When a robot's column overruns its rotation, a tooth presses on a buffer in a curved groove and brings the column to rest. This part is that buffer; one serves each direction.

- Groove: mid radius 55 mm, 11.5 mm wide, 8 mm deep, with a flat ring 0.2 mm off its open side.
- The groove's end is round. Its centre lies 75° from the tooth's resting flank.
- The tooth covers nearly the whole width of the groove.
- Energy: 8.8 J at worst, absorbed within 30° and with no more than 1 kN on the tooth.
- The buffer must return to its shape, and stay in place when the tooth leaves it.
- Indoors, at room temperature.
- 600 a year, for both directions.

Thirty degrees at 55 mm is 29 mm of travel, far more than a short block can give. So the buffer is a long arc, squeezed along its length. I cut it from 8 mm urethane sheet of 95 Shore A, a rubber that needs no mould. Being flat on both sides, one shape turned over serves both directions.

The arc is 8 mm wide with about 71 mm of free length. Taking a modulus of 40 MPa, its stiffness is 40 × 64 / 71 = 36 N/mm. Then 8.8 J squeezes it 22 mm, or 23°, with 0.8 kN. The modulus is to be measured.

It lies against the groove's outer wall, which keeps it from buckling outward. The 3.5 mm left inside is room to swell: squeezed by 31%, the arc just about fills the groove. An 11.5 mm round head fits the groove's end and gives an area to bond.

CAD program (build123d, mm):

```python
"""Theta stop."""

import math
from functools import cache
from build123d import *

BUFFER_T = 8
THETA_GROOVE_R, THETA_GROOVE_W, THETA_BUFFER_W, THETA_BUFFER_ARC = 55, 11.5, 8, 75
FROM_BASE = (Align.CENTER, Align.CENTER, Align.MIN)
CENTRE = [(0, 0)]


def polar(r, angle, about=(0, 0)):
    return about[0] + r * math.cos(math.radians(angle)), about[1] + r * math.sin(math.radians(angle))


def up(z, spots=CENTRE):
    """Places at height z, with their +Z up."""
    return [Pos(x, y, z) for x, y in spots]


def rod(d, z0, z1, spots=CENTRE, mode=Mode.ADD):
    with Locations(*up(z0, spots)):
        Cylinder(d / 2, z1 - z0, align=FROM_BASE, mode=mode)


def outline(*corners):
    """A sketch through corners (x, y) or (x, y, radius)."""
    with BuildSketch(mode=Mode.PRIVATE) as s:
        with BuildLine():
            Polyline(*[c[:2] for c in corners], close=True)
        make_face()
        for x, y, r in (c for c in corners if len(c) == 3):
            fillet(s.vertices().sort_by_distance((x, y, 0))[0], r)
    return s.sketch


def turned(*steps, arc=360, start=0):
    """A revolve about Z through (diameter, z) or (diameter, z, chamfer)."""
    corners, points = [Vector(s[0] / 2, s[1]) for s in steps], []
    for k, (step, c) in enumerate(zip(steps, corners)):
        beside = corners[k - 1], corners[(k + 1) % len(steps)]
        points += [c + (b - c).normalized() * step[2] for b in beside] if len(step) == 3 else [c]
    revolve(Rot(0, 0, start) * (Plane.XZ * outline(*[(p.X, p.Y) for p in points])), Axis.Z, arc)


def stop_buffer(r, room, width, arc):
    """Lies greased against the outer wall of its groove, with room to swell; its round head is bonded into the groove's end."""
    outside = 2 * r + room
    with BuildPart() as p:
        turned((outside - 2 * width, 0), (outside, 0), (outside, BUFFER_T), (outside - 2 * width, BUFFER_T), arc=arc)
        rod(room, 0, BUFFER_T, [polar(r, arc)])
    return p.part


@cache
def make_theta_stop():
    return stop_buffer(THETA_GROOVE_R, THETA_GROOVE_W, THETA_BUFFER_W, THETA_BUFFER_ARC)


result = make_theta_stop()
```
